- The fixed outer gear of a small planetary stage inside a motor's rotor.
- Datum: the front face of a hardened washer at the bottom of its seat; distances run forward.
- Seat: aluminium cup, bore 26 H6, open at the front to 12.3.
- Planets: three, 24 teeth, module 0.3, 20°, shifted by 0.537 modules, on a 14.7 mm circle, from 1.95 to 8.95. The ring needs 72 teeth for the ratio.
- The carrier, 21 mm across, goes in from the front with the planets on it and turns inside.
- Torque to the cup: 5 N m at peak, either way, for two seconds.
- Greased. Tooth flanks can't be ground here.
- 5,000 a year.

There is only 1.5 mm of steel between the tooth roots and the seat. Quenching would pull such a ring out of round, and the flanks couldn't be corrected afterwards. So I turn it from 42CrMo4 tube as sold, about 30 HRC, and broach the 72 teeth straight through.

The tooth tips lie on 21.8 mm, which lets the 21 mm carrier pass. A chamfer at the front mouth leads the planets into mesh.

The ring is 11 mm long. It stands on the washer and reaches past the planets, so no spacer is needed. Outside it is 25.98 mm, a close slide in the seat. Nothing in front holds it there, so the ring and its key pins are glued in with retaining compound, before any grease goes in.

Two half-round grooves at the front take 1.5 mm key pins, 4 mm long. At 13 mm radius 5 N m puts 190 N on each, about 64 MPa on the aluminium side. Under a groove 0.75 mm of steel is left to the tooth roots.

CAD program (CadQuery, mm):

```python
"""Input ring gear. Its front face is at z = 0, 11 mm forward of the washer, and its body lies below.

A name that ends in _AT is a depth behind the front face of the drive's housing; only the differences count here.
"""

from math import acos, cos, degrees, pi, radians, sin, tan
import cadquery as cq

EDGE, LEAD_IN = 0.2, 0.3
RING_RATIO = 3
PRESSURE_ANGLE = 20
DEDENDUM, RING_ADDENDUM, TOOTH_LEAD_IN = 1.25, 0.75, 0.7  # in modules
SLIP = 0.02
KEY_PLAY = 0.2
IN_M, IN_Z, IN_BACKLASH = 0.3, 24, 0.015
IN_PCD = 14.7  # the planets' teeth are shifted out, which leaves a rim of 1.3 tooth depths round the needles
IN_RING_AT, IN_RING_D = 22.6, 26
IN_KEY_D, IN_KEY_L, IN_KEY_AT, IN_KEYS = 1.5, 4, 22.7, 2
THRUST_AT = 33.6


def polar(radius, angle):
    return radius * cos(radians(angle)), radius * sin(radians(angle))


def spread(count, first=0):
    return [first + 360 * k / count for k in range(count)]


def involute(angle):
    return tan(angle) - angle


class Gear:
    """Involute teeth. For a ring gear the sizes are those of its opening, and the backlash is negative."""

    def __init__(self, module, teeth, shift, backlash):
        self.module = module
        self.teeth = teeth
        self.shift = shift
        self.backlash = backlash

    def radius(self, modules):
        """The radius so many modules outside the middle of the teeth."""
        return self.module * (self.teeth / 2 + self.shift + modules)

    def lead_in(self):
        """The chamfer on the ends of the teeth, which lets them slide into mesh."""
        return round(TOOTH_LEAD_IN * self.module, 1)

    def base(self):
        return self.module * self.teeth / 2 * cos(radians(PRESSURE_ANGLE))

    def flank(self, low, high, shares):
        """Points (radius, angle from the middle of the tooth) between two radii."""
        pressure = radians(PRESSURE_ANGLE)
        at_base = (pi / 2 + 2 * self.shift * tan(pressure) - self.backlash / self.module) / self.teeth + involute(pressure)
        return [(r, degrees(at_base - involute(acos(min(self.base() / r, 1))))) for r in (low + (high - low) * share for share in shares)]


def stage_ring(module, teeth, pin_pcd, backlash, sun_share):
    """Ring of one stage, shifted so that the planets run on that circle; the sun takes its share of the shift."""
    pressure = radians(PRESSURE_ANGLE)
    working = acos(2 * module * teeth * cos(pressure) / pin_pcd)
    shift = (involute(working) - involute(pressure)) * teeth / tan(pressure)
    sun, planet = round(sun_share * shift, 3), round((1 - sun_share) * shift, 3)
    return Gear(module, RING_RATIO * teeth, sun + 2 * planet, -backlash)


IN_RING = stage_ring(IN_M, IN_Z, IN_PCD, IN_BACKLASH, 0)


def ring_mouth(gear, depth):
    """The corners (diameter, depth) of a ring gear's lead-in, from inside its tips out to its front face."""
    size, tip = gear.lead_in(), 2 * gear.radius(-RING_ADDENDUM)
    return [(tip - 2 * size, depth + 2 * size), (tip + 2 * size, depth)]


def ring_gear_sketch(gear):
    """The opening of a ring gear, with a tooth on +x."""
    side, step = gear.flank(gear.radius(-RING_ADDENDUM), gear.radius(DEDENDUM), (0, 0.5, 1)), 360 / gear.teeth
    (tip, wide), (middle, half), (root, narrow) = side
    sketch = cq.Workplane("XY").moveTo(*polar(tip, step / 2 - wide))
    for a in spread(gear.teeth, step / 2):
        sketch = (
            sketch.threePointArc(polar(middle, a - half), polar(root, a - narrow))
            .lineTo(*polar(root, a + narrow))
            .threePointArc(polar(middle, a + half), polar(tip, a + wide))
            .threePointArc(polar(tip, a + step / 2), polar(tip, a + step - wide))
        )
    return sketch.close()


def key_groove_sketch(pcd, width, count):
    """Round-bottomed grooves for key pins, open to the outside."""
    return cq.Workplane("XY").polarArray(pcd / 2 + width, 0, 360, count).slot2D(3 * width, width)


length, seat, mouth = THRUST_AT - IN_RING_AT, IN_RING_D - SLIP, ring_mouth(IN_RING, 0)
section = [
    *[(d / 2, -depth) for d, depth in mouth],
    (seat / 2 - EDGE, 0),
    (seat / 2, -EDGE),
    (seat / 2, LEAD_IN - length),
    (seat / 2 - LEAD_IN, -length),
    (mouth[0][0] / 2, -length),
]

result = (
    cq.Workplane("XZ")
    .polyline(section)
    .close()
    .revolve(360, (0, 0, 0), (0, 1, 0))
    .cut(ring_gear_sketch(IN_RING).extrude(-length))
    .cut(key_groove_sketch(IN_RING_D, IN_KEY_D, IN_KEYS).extrude(IN_RING_AT - IN_KEY_AT - IN_KEY_L - KEY_PLAY))
)
```
